Inside the power box of an electric cargo drone, copper bars at up to 76 V must stand off the floor. Design the support block; each craft uses ten, so 400 a year.

The floor is 2 mm of printed nylon lying on a 2 mm aluminium plate, and it has to be held down on that plate too. The bars' undersides lie 18 mm above the floor. At eight places two parallel bars cross the block. Each is 20 mm wide and 6 mm thick, their centres are 24 mm apart, and they must stay insulated from each other: both are plus, but a contactor switches between them. At the other two places a single plate sits on it.

Spanner work on the terminals pushes sideways with about 120 N. Bars and box reach 90 °C. Along the bars you have 25 mm.

The block has to insulate, stay stiff at 90 °C and hold threads. Phenolic laminate does all three, and it comes as flat stock that only needs sawing and drilling, so 400 a year need no tool.

It measures 40 x 16 mm and is 18 mm high, the height that the bars ask for. Two M4 threads in the top, 24 mm apart, meet the middle of each bar. A third, in the middle of the underside, takes a screw that comes up through plate and floor, so the same block clamps the nylon down.

All threads are 11 mm deep, which leaves 7 mm of laminate beyond each. The lower thread lies 12 mm to the side of the upper ones, so at least 8 mm separates live screws from the one that touches the aluminium plate. Across the 16 mm, the 120 N pulls that screw with 120 x 21 / 8 = 315 N, slight for M4.

The part in CadQuery (millimetres):

```python
"""Bar bearer. Each carries one pole only, and its screw from below clamps the box's floor on the belly plate."""

import cadquery as cq

PLUS_X = 52
PACK_BAR_X = 76
BEARER = (40, 16, 18)
BEARER_TAP = 11


def both(values):
    """The values and their negatives."""
    return sorted({s * v for v in values for s in (1, -1)})


BEARER_TAPS_X = both([(PACK_BAR_X - PLUS_X) / 2])

bearer = (
    cq.Workplane("XY")
    .box(*BEARER, centered=(True, True, False))
    .faces(">Z")
    .workplane(origin=(0, 0, 0))
    .pushPoints([(x, 0) for x in BEARER_TAPS_X])
    .hole(2 * 2, BEARER_TAP)
    .faces("<Z")
    .workplane(origin=(0, 0, 0))
    .hole(2 * 2, BEARER_TAP)
)

result = bearer
```
